Background: the round rear cover of an instrument comes off for service. Near its foot, two screws must find something solid to hold it to the floor plate.

Requirements, measured from the floor plate's top and the cover's inner face:
- The cover's inner face has a radius of 128 mm.
- An M4 x 6 screw comes in radially through the 1.5 mm cover, 25 mm above the floor.
- The floor plate offers one M4 thread, 25.2 mm inward from the cover's face, reached from above.
- Somebody tugging at the cover pulls outward with 50 N at each screw.
- The cover screw is undone at every service, with no access from inside.
- Two in each instrument, 300 a year.

With no hand inside to hold a nut, the lug itself carries the thread. I use 5 mm aluminium 5052-H32, laser-cut, bent once and tapped. An M4 x 6 screw then has 4.3 mm left for the thread after passing the cover and a gap of 0.2 mm.

The upright is flat and the cover round, which limits the width. Set 0.2 mm inside the cover at its middle, a 14 mm wide face reaches a radius of 127.99 mm at its edges, just within 128.

A 50 N tug bends the upright with 50 x 25 = 1,250 N mm at most, or 1,250/(14 x 5²/6) = 21 MPa. The foot is 32 mm long. The lug tips on the start of its bend, 13.8 mm from the foot's screw, which sees 50 x 25/13.8 = 91 N.

The inner bend radius is 1.25 times the thickness. The flat of the upright starts 11 mm up, well below the thread.

CAD program (CadQuery, mm):

```python
"""Cover lug. z = 0 is the floor plate's top; x points outward, and x = 0 is the lug's outer face, 0.2 inside the cover's inner face."""

import cadquery as cq

RIM_Z = 15
FLOOR_T = 8
FLOOR_Z = RIM_Z + FLOOR_T
LUG_Z = 48
LUG_T = 5
LUG_W = 14
LUG_FOOT = 32
BEND_IN = 1.25 * LUG_T
BEND_OUT = BEND_IN + LUG_T
LUG_TOP = LUG_Z - FLOOR_Z + 8

# The section of the bent sheet
lug = (
    cq.Workplane("XZ")
    .moveTo(-LUG_FOOT, 0)
    .lineTo(-BEND_OUT, 0)
    .radiusArc((0, BEND_OUT), -BEND_OUT)
    .lineTo(0, LUG_TOP)
    .lineTo(-LUG_T, LUG_TOP)
    .lineTo(-LUG_T, BEND_OUT)
    .radiusArc((-BEND_OUT, LUG_T), BEND_IN)
    .lineTo(-LUG_FOOT, LUG_T)
    .close()
    .extrude(LUG_W / 2, both=True)
)

foot_hole = cq.Workplane("XY", origin=(7 - LUG_FOOT, 0, LUG_T)).circle(4.5 / 2).extrude(-LUG_T)
cover_hole = cq.Workplane("YZ", origin=(0, 0, LUG_Z - FLOOR_Z)).circle(4 / 2).extrude(-LUG_T)

result = lug.cut(foot_hole).cut(cover_hole)
```
